The plate with a robot's power and signal sockets closes a window in its cast base, and this gasket seals the joint against dust and oil mist. The plate is 132 x 106 mm with 8 mm corners and has M5 screws at (±58, ±42) from its middle; the window behind it is 102 x 88 mm with 8 mm corners, its middle 4 mm to the +y side of the plate's. The plate must come off with its harness for service, and 50 cells are built a year.

Four screws press a thin plate onto a milled face, so the seal has to be soft: 1 mm nitrile sheet, which withstands oil mist and can be used again after the plate has been off.

Its outline is the plate's own, so it can be laid up by eye. Its window is the full 102 x 88 mm of the casting's, shifted by the same 4 mm, so no rubber hangs into the way of the plugs and leads.

The shift makes the edges unequal: 5 mm of rubber on the near side, 13 mm opposite and 15 mm at the ends. The tightest spot is about 4.4 mm, between a 5.5 mm screw hole and the window's corner, which is still enough to seal. Laser cutting needs no tool.

The model, in build123d:

```python
"""Connector gasket."""

import math
from dataclasses import dataclass, replace
from build123d import *

STOCK = 3
LEAD = 0.5  # lead-in chamfer of seats and spigots
FACE_RING, FACE_RING_GAP = 70, 2.4  # O-ring 70 x 3 between two faces, squeezed by a fifth
SLOT_FIT, SLOT_TRAVEL = 0.02, 1.5  # a dowel's slot is so much wider and longer than the dowel
ZERO_D = 4  # holes for the mastering gauge
STOP_L = 90
STOP_W = 25
STOP_SCREW_X = 32
STOP_POCKET = (STOP_L + 0.4, STOP_W + 14)
FOOT_W, FOOT_T, FOOT_BOLTS = 400, 25, 335
BASE_H, DECK_Z = 165, 145
PORT_X, PORT_Z = -170, 101  # middle of the connector face
PORT_WINDOW, PORT_WINDOW_DROP = (102, 88, 8), 4  # width, height, corner radius; and its middle, from that face's
GASKET_T = 1
PITCH = {2: 0.4, 3: 0.5, 4: 0.7, 5: 0.8, 6: 1, 8: 1.25, 10: 1.5, 12: 1.75, 16: 2, 20: 2.5}
CLEARANCE = {2: 2.4, 3: 3.4, 4: 4.5, 5: 5.5, 6: 6.6, 8: 9, 10: 11, 12: 13.5, 16: 18, 20: 22}
DOWEL_L = {3: 8, 4: 12, 5: 16, 8: 16}  # ISO 2338


@dataclass(frozen=True)
class Reducer:
    """A bought reducer with its output bearing. z = 0 is the back of its flange, and the output looks to +z."""

    name: str
    ratio: float
    flange: tuple  # diameter, thickness
    spigot: tuple  # diameter, length behind the flange, height of the nose
    bolts: tuple  # circle, count, thread
    output: tuple  # diameter, height, neck's diameter
    output_bolts: tuple  # circle, count, thread, depth
    drive: tuple  # the input's diameter, and its length behind the flange
    hollow: float
    grams: tuple  # case, output, input
    dowel: int  # on the output's bolt circle, at +x
    cord: int = 0  # of the O-ring on its spigot


J1_GEAR = Reducer("hollow cycloidal reducer, size 100C, 36.75:1, 980 Nm, tilting moment 2450 Nm and 4900 momentary", 36.75, (250, 22), (210, 26, 38), (233, 14, 10), (184, 50, 184), (150, 9, 12, 19), (76, 42), 52, (8400, 9700, 1400), 8, 3)
WAY = {"+X": Vector(1, 0, 0), "-X": Vector(-1, 0, 0), "+Y": Vector(0, 1, 0), "-Y": Vector(0, -1, 0), "+Z": Vector(0, 0, 1), "-Z": Vector(0, 0, -1)}


def facing(way, at=(0, 0, 0)):
    """The plane through a point that looks along one of the six ways. Its x is X, or Y on a face that looks along X."""
    return Plane(at, x_dir=(0, 1, 0) if "X" in way else (1, 0, 0), z_dir=WAY[way])


def polar(r, degrees):
    return r * math.cos(math.radians(degrees)), r * math.sin(math.radians(degrees))


def circle_of(d, count, start=None):
    """A bolt circle; it straddles the x axis unless a start angle is given."""
    return [polar(d / 2, (180 / count if start is None else start) + 360 * k / count) for k in range(count)]


def corners_of(w, h):
    return [(w / 2, h / 2), (-w / 2, h / 2), (-w / 2, -h / 2), (w / 2, -h / 2)]


def outline(points, plane=Plane.XY):
    """A sketch through points (x, y), or (x, y, radius) where the corner is rounded."""
    flat = [p[:2] for p in points]
    clockwise = sum(a[0] * b[1] - a[1] * b[0] for a, b in zip(flat, flat[1:] + flat[:1])) < 0
    with BuildSketch(plane) as sketch:
        Polygon(*(flat[::-1] if clockwise else flat), align=None)
        for x, y, radius in (p for p in points if len(p) == 3):
            fillet(sketch.vertices().sort_by_distance((x, y, 0))[0], radius)
    return sketch.sketch


def oblong(w, h, r, plane=Plane.XY):
    with BuildSketch(plane) as sketch:
        RectangleRounded(w, h, r)
    return sketch.sketch


def turned(profile, plane=Plane.XY):
    """The solid of a profile (radius, height) about a plane's normal."""
    profile = [p for p, before in zip(profile, profile[-1:] + profile) if p[:2] != before[:2]]
    return Solid.revolve(outline(profile, Plane.XZ).face(), 360, Axis.Z).moved(plane.location)


@dataclass
class Seat:
    """A bore with a flat floor and a lead-in, from its mouth inward. cored: the hole that is there before. angle: the lead-in's, to the axis."""

    way: str
    at: tuple
    d: float
    depth: float
    cored: float = 0
    lead: float = LEAD
    angle: float = 45

    def cutters(self):
        r, ramp = self.d / 2, self.lead / math.tan(math.radians(self.angle))
        return [turned([(0, 0), (0, -self.depth), (r, -self.depth), (r, -ramp), (r + self.lead, 0)], facing(self.way, self.at))]


@dataclass
class Spot:
    """A round machined face: all that stands over it, up to a height, is taken off."""

    way: str
    at: tuple
    d: float
    height: float
    cored: float = 0

    def cutters(self):
        return [Solid.make_cylinder(self.d / 2, self.height, facing(self.way, self.at))]


@dataclass
class Flat:
    """An oblong machined face, pocket or window, from its floor outward. Without a corner radius it is open all round."""

    way: str
    at: tuple
    w: float
    h: float
    height: float
    r: float = 0

    def cutters(self):
        return [Solid.extrude(oblong(self.w, self.h, self.r or 1, facing(self.way, self.at)).face(), WAY[self.way] * self.height)]


@dataclass
class Holes:
    """A pattern of holes in a face: "drill", "ream", "tap" (blind), "tap through", "counterbore" or "sink" (a blind drilling).
    countersink: the mouth of a drilled hole. run_out: how much deeper than the reamer the drill goes."""

    way: str
    at: tuple
    points: list
    d: float
    depth: float
    kind: str = "drill"
    countersink: float = 0
    run_out: float = 1

    def mouths(self):
        return [facing(self.way, self.at).from_local_coords(p) for p in self.points]

    def drilled(self):
        """The drill's diameter, and the depth to which it cuts in full."""
        if self.kind.startswith("tap"):
            return round(self.d - PITCH[self.d] + 0.01, 1), self.depth + 2 * PITCH[self.d] * (self.kind == "tap")
        return (self.d - 0.2, self.depth + self.run_out) if self.kind == "ream" else (self.d, self.depth)

    def cutters(self):
        d, depth = self.drilled()
        point = d / 2 * math.tan(math.radians({"tap": 20, "ream": 20, "sink": 31}.get(self.kind, 0)))
        mouth = (self.countersink or self.d) / 2
        hole = turned([(0, 0), (0, -depth - point), (d / 2, -depth), (d / 2, -self.depth), (self.d / 2, -self.depth), (self.d / 2, 0)] if point else [(0, 0), (0, -depth), (self.d / 2, -depth), (self.d / 2, self.d / 2 - mouth), (mouth, 0)])
        return [hole.moved(facing(self.way, p).location) for p in self.mouths()]

    def threads(self):
        return [{"male": False, "d": self.d, "pitch": PITCH[self.d], "from": list(p), "to": list(p - WAY[self.way] * self.depth)} for p in self.mouths()]


@dataclass
class Slot:
    """A dowel's slot, from its mouth inward. It points at the spigot or the other dowel that centres the piece,
    so it clocks the piece and takes up the scatter of their distance"""

    way: str
    at: tuple
    toward: tuple
    d: float
    depth: float

    def along(self):
        return (Vector(self.toward) - Vector(self.at)).normalized()

    def cutters(self):
        with BuildSketch(Plane(self.at, x_dir=self.along(), z_dir=WAY[self.way])) as mouth:
            SlotCenterToCenter(SLOT_TRAVEL, self.d + SLOT_FIT)
        return [Solid.extrude(mouth.sketch.face(), WAY[self.way] * -self.depth)]


def machine(features):
    """Cuts a table of features out of the part that is being built."""
    for feature in features.values():
        add(feature.cutters(), mode=Mode.SUBTRACT)


def output_holes(gear, way, at, depth):
    """Clearance holes over a reducer's output."""
    return Holes(way, at, circle_of(*gear.output_bolts[:2]), CLEARANCE[gear.output_bolts[2]], depth)


def dowel_holes(way, at, points, d, through=0):
    """Reamed holes for half a dowel each, or through a plate of the thickness given"""
    return Holes(way, at, points, d, (through or DOWEL_L[d] / 2) + 0.5, "ream")


def hole_and_slot(name, pair, blind=False):
    """What slips over a pair of dowels: a reamed hole for the first, a slot for the second. blind: in a plate, the slot ends just under its dowel."""
    hole, slot = pair.mouths()
    depth = DOWEL_L[pair.d] / 2 + 0.5 if blind else pair.depth
    return {f"{name} dowel": replace(pair, points=pair.points[:1]), f"{name} dowel slot": Slot(pair.way, slot, hole, pair.d, depth)}


def radial_slot(hole):
    """What slips over the one dowel beside a spigot."""
    return Slot(hole.way, hole.mouths()[0], hole.at, hole.d, hole.depth)


def output_dowel(gear, way, at, through=0):
    """The hole that clocks a link to its reducer."""
    return dowel_holes(way, at, [(gear.output_bolts[0] / 2, 0)], gear.dowel, through)


def zero_hole(way, at, depth=7):
    """Each joint has one on either side; at zero the two lie parallel and take the pins of the mastering gauge."""
    return Holes(way, at, [(0, 0)], ZERO_D, depth, "ream", run_out=0)


J1_STOP_R = 156
J1_STOP_AT = (-J1_STOP_R, 0, 155)
BASE_DOWELS = Holes("-Z", (0, 0, 0), [(130, 170), (-130, -170)], 12, 15, "ream")
BASE_CUTS = {
    "fixture holes": Holes("-Z", (0, 0, -STOCK), corners_of(364, 220), 6.6, FOOT_T + STOCK),
    "fixture heads": Holes("-Z", (0, 0, -STOCK), corners_of(364, 220), 14, 10, "sink"),
    "underside": Flat("-Z", (0, 0, 0), FOOT_W + 10, FOOT_W + 10, STOCK + 1),
    "bolt face": Spot("-Z", (0, 0, DECK_Z), J1_GEAR.output_bolts[0] + 26, STOCK),
    "earth screw": Holes("-Z", (0, 0, DECK_Z), [(-50, 0)], 6, 11, "tap"),
    "J1 vent": Holes("-Z", (0, 0, DECK_Z), [(31, 0)], 6, 14, "tap through"),  # at the top of the grease room as the arm hangs
    "foot bolts": Holes("-Z", (0, 0, 0), corners_of(FOOT_BOLTS, FOOT_BOLTS), 18, FOOT_T),
    **hole_and_slot("foot", BASE_DOWELS),
    "top": Spot("+Z", (0, 0, BASE_H), 260, STOCK + 1),
    "carrier seat": Seat("+Z", (0, 0, BASE_H), J1_GEAR.output[0], 4),
    "carrier bolts": output_holes(J1_GEAR, "+Z", (0, 0, BASE_H - 4), BASE_H - 4 - DECK_Z),
    "carrier dowel slot": radial_slot(output_dowel(J1_GEAR, "+Z", (0, 0, BASE_H - 4))),
    "O-ring seat": Seat("+Z", (0, 0, BASE_H - 4), FACE_RING + 7, FACE_RING_GAP),
    "tube seat": Seat("+Z", (0, 0, BASE_H - 4 - FACE_RING_GAP), 48, 13 - FACE_RING_GAP),
    "cable way": Seat("+Z", (0, 0, BASE_H - 17), 42, 4, lead=0),
    **{f"washer face {k}": Spot("+Z", (x, y, FOOT_T - 2), 38, STOCK) for k, (x, y) in enumerate(corners_of(FOOT_BOLTS, FOOT_BOLTS), 1)},
    "stop pocket": Flat("+Z", J1_STOP_AT, *STOP_POCKET[::-1], 10, 7),
    "stop screws": Holes("+Z", J1_STOP_AT, [(0, STOP_SCREW_X), (0, -STOP_SCREW_X)], 8, 15, "tap through"),
    "connector face": Flat("+Z", (PORT_X - 11.5, 0, PORT_Z - 55), 23, 170, 119, 11),
    "plate screws": Holes("-X", (PORT_X, 0, PORT_Z), corners_of(116, 84), 5, 10, "tap"),
    "J1 zero": zero_hole("+Y", (0, 127, 150), 9),
}
BEND_K = 0.38


@dataclass
class Sheet:
    """A blank with its underside on z = 0. holes: (x, y, d); windows: outlines.
    bends: (from, to, degrees), with the flange to the right of the line and an inside radius of one thickness.
    broken: the chamfer along the outline and the windows, on both faces."""

    t: float
    edge: list
    holes: list = ()
    windows: list = ()
    bends: list = ()
    broken: float = 0

    def blank(self):
        with BuildSketch() as flat:
            add(outline(self.edge))
            for x, y, d in self.holes:
                with Locations((x, y)):
                    Circle(d / 2, mode=Mode.SUBTRACT)
            for window in self.windows:
                add(outline(window), mode=Mode.SUBTRACT)
        return flat.sketch

    def plate(self):
        with BuildPart() as flat:
            extrude(self.blank(), self.t, dir=(0, 0, 1))
            if self.broken:
                rims = [edge for face in flat.faces().filter_by(Plane.XY) for edge in face.edges() if not edge.is_closed]
                chamfer(rims, self.broken)
        return flat.part.solid()


def allowance(t, degrees):
    return math.radians(abs(degrees)) * t * (1 + BEND_K)


def rect(w, h, r=0, x=0, y=0):
    return [(x + u, y + v, r) if r else (x + u, y + v) for u, v in corners_of(w, h)]


def holes_at(points, d):
    return [(x, y, d) for x, y in points]


def socket_holes(points, shells):
    return [(x, y, d + 0.4) for (x, y), d in zip(points, shells)]


SOCKETS, SOCKET_D = [(22, 24), (-28, 24)], (40, 30)  # power, signal
CONNECTOR_PLATE = Sheet(3, rect(132, 106, 8), holes_at(BASE_CUTS["plate screws"].points, CLEARANCE[5]) + socket_holes(SOCKETS, SOCKET_D))
CONNECTOR_GASKET = Sheet(GASKET_T, CONNECTOR_PLATE.edge, holes_at(BASE_CUTS["plate screws"].points, CLEARANCE[5]), [rect(*PORT_WINDOW, 0, PORT_WINDOW_DROP)])


def point(frame, at=(0, 0, 0)):
    return [round(v, 4) for v in (frame * Pos(*at)).position]


sheet = CONNECTOR_GASKET
cuts = None

t = sheet.t
with BuildPart() as piece:
    rest = sheet.plate()
    for start, end, degrees in sheet.bends:
        along = (Vector(end) - Vector(start)).normalized()
        out, width = along.cross(WAY["+Z"]), allowance(t, degrees)
        near, middle, far = (Plane(Vector(start) + out * width * k, z_dir=out) for k in (-0.5, 0, 0.5))
        hinge = Axis(near.origin + (0, 0, 2 * t if degrees > 0 else -t), -along if degrees > 0 else along)
        across = rest.split(middle, Keep.TOP).faces().sort_by(Axis(middle.origin, out))[0]
        add(Solid.revolve(across.translate(out * -width / 2), abs(degrees), hinge))
        add(rest.split(far, Keep.TOP).translate(out * -width).rotate(hinge, abs(degrees)))
        rest = rest.split(near, Keep.BOTTOM)
    add(rest)
    machine(cuts or {})

result = piece.part
```
